- Two nylon sliding pads lie on top of the inner tube of a telescopic boom, at its tail. This part keeps them in place along and across the tube.
- Each pad is 66 mm along the tube and 45 mm across, with 5 mm corners. Their centres are 57 mm apart, square across the tube.
- The tube is S355, 140 mm square, with a 12.5 mm wall and 18.75 mm corner radii. Its top wall ends 41 mm behind the pads' centres.
- The outer tube's wall is 10 mm above the inner tube. Each pad, with a 1.9 mm steel shim under it, stands 9.6 mm high.
- The pads carry 31 kN together. Friction drags each along the tube with about 3.1 kN, either way.
- The top wall is highly stressed and may not be drilled.
- Pads and shims must lift out when the boom is apart.
- Six a year.

With drilling ruled out, the pads need a fence that is welded on. One laser-cut piece of 6.35 mm S355 plate holds both and sets their spacing, which separate bars would leave to the welder.

It measures 82 x 118 mm. Its two windows are 66.5 x 45.5 mm, so pads and shims drop in with 0.25 mm all round. The rear edge comes flush with the tube's end, and the weld runs along the front and both sides. The side bars lie over the tube's rounded corners, with a gap of 1.7 mm under their outer edges; the side welds must fill it.

The rear bar is the one without a weld. It is 7.75 mm wide and spans 45.5 mm: 3,100 x 45.5 / 12 is 11.8 N m, or about 185 MPa, half of yield. The rib between the pads is 11.5 mm.

At 6.35 mm high, the frame holds the pad by 4.45 mm above its shim. With the loaded pads against the outer tube, it stays 9.6 - 6.35 = 3.25 mm clear of it. The pads can wear by that much before steel touches steel.

The part in FreeCAD (millimetres):

```python
"""Pad frame. It takes the drag of the top pads."""

import FreeCAD as App
import Part
from FreeCAD import Vector

T6 = 6.35
TOP_PAD, TOP_PAD_Y, PAD_FRAME = (66, 45, 5), 28.5, (82, 118, 6)  # the loaded tail pads reach to the tube's corners, and lie in a welded frame on an unbroken wall


def top_pads():
    return [(0, k * TOP_PAD_Y) for k in (-1, 1)]


def rounded_plate(length, width, corner, x=0, y=0):
    plate = Part.makeBox(length, width, T6, Vector(x - length / 2, y - width / 2, 0))
    upright = [e for e in plate.Edges if e.BoundBox.ZLength > T6 / 2]
    return plate.makeFillet(corner, upright)


length, width, corner = TOP_PAD
frame = rounded_plate(*PAD_FRAME)
for x, y in top_pads():
    frame = frame.cut(rounded_plate(length + 0.5, width + 0.5, corner, x, y))

result = frame
Part.show(result)
```
